On the shaft of a small wheel motor, this gear drives the first stage of a 57:1 reducer at about 4,300 rpm, with up to 6.5 mN m in both directions. The shaft is 2 mm in diameter, with a straight knurl of 2.08 mm over its crests that stops 0.8 mm short of the plain end, and 4 mm of it are free for the gear; the mating wheel is plastic, of module 0.5 and 20 degrees, with 27 teeth, a profile shift of -0.25 and a face of 3.5 mm that starts level with this gear's at the motor's end, at a centre distance of 10.0 mm. It runs in grease in a closed case for about 1,000 hours; 120,000 are needed a year.

Centre distance and mating wheel leave 13 teeth: (13 + 27) × 0.5 / 2 = 10. So few teeth would be undercut at 20 degrees unless shifted by at least (17 - 13) / 17 = 0.24. I take +0.25, which also cancels the wheel's -0.25 and keeps the distance.

The tooth force is only 6.5 / 3.25 = 2 N, so strength decides nothing. The fit on the shaft does. A plastic pinion would creep and slip on the knurl, so I use free-cutting brass, hobbed as bar. The bore is reamed to 2.0 mm: the plain shaft end guides it straight, then the crests bite 0.04 mm into the brass all round. Between bore and tooth root there are 1.75 mm of metal, enough not to split.

The face is 4 mm, all the shaft offers and 0.5 more than the wheel's. The surplus lies at the shaft's end, so a gear pressed slightly too deep keeps its full tooth contact. One left 0.2 mm proud loses 0.2 of the 3.5 mm, which does no harm at 2 N.

CAD program (OpenSCAD, mm):

```openscad
// Pinion.

$fn = 96;

MODULE = 0.5;
PINION = 13;
SHIFT = 0.25;
BACKLASH = 0.05;
WHEEL_SHAFT_D = 2;
PINION_FACE = 4;
WHEEL_PINION_BORE = WHEEL_SHAFT_D;

eps = 0.01;

function polar(r, degrees) = r * [cos(degrees), sin(degrees)];

function involute(a) = tan(a) - a * PI / 180;

// Points of the arc from a through b to c.
function arc(a, b, c, steps = 16) =
    let (
        u = b - a,
        v = c - a,
        centre = a + [v.y * (u * u) - u.y * (v * v), u.x * (v * v) - v.x * (u * u)] / (2 * cross(u, v)),
        from = a - centre,
        to = c - centre,
        start = atan2(from.y, from.x),
        sweep = atan2(cross(from, to), from * to)
    )
    [for (i = [0 : steps]) centre + polar(norm(from), start + sweep * i / steps)];

// Involute spur teeth of 20 degrees, the first on +x.
module teeth(count, shift) {
    pitch = MODULE * count / 2;
    angle = 20;
    base = pitch * cos(angle);
    root = pitch - (1.25 - shift) * MODULE;
    tip = pitch + (1 + shift) * MODULE;
    thick = MODULE * (PI / 2 + 2 * shift * tan(angle)) - BACKLASH;
    radii = [root, (root + tip) / 2, tip];
    half = [for (r = radii)
        (thick / 2 / pitch + involute(angle) - involute(acos(min(base / r, 1)))) * 180 / PI];

    polygon([
        for (k = [0 : count - 1])
            let (
                at = 360 * k / count,
                up = [for (i = [0 : 2]) polar(radii[i], at - half[i])],
                down = [for (i = [2 : -1 : 0]) polar(radii[i], at + half[i])]
            )
            each concat(arc(up[0], up[1], up[2]), arc(down[0], down[1], down[2]))
    ]);
}

difference() {
    linear_extrude(PINION_FACE)
        teeth(PINION, SHIFT);

    // pressed on the motor's shaft
    translate([0, 0, -eps])
        cylinder(d = WHEEL_PINION_BORE, h = PINION_FACE + 2 * eps);
}
```
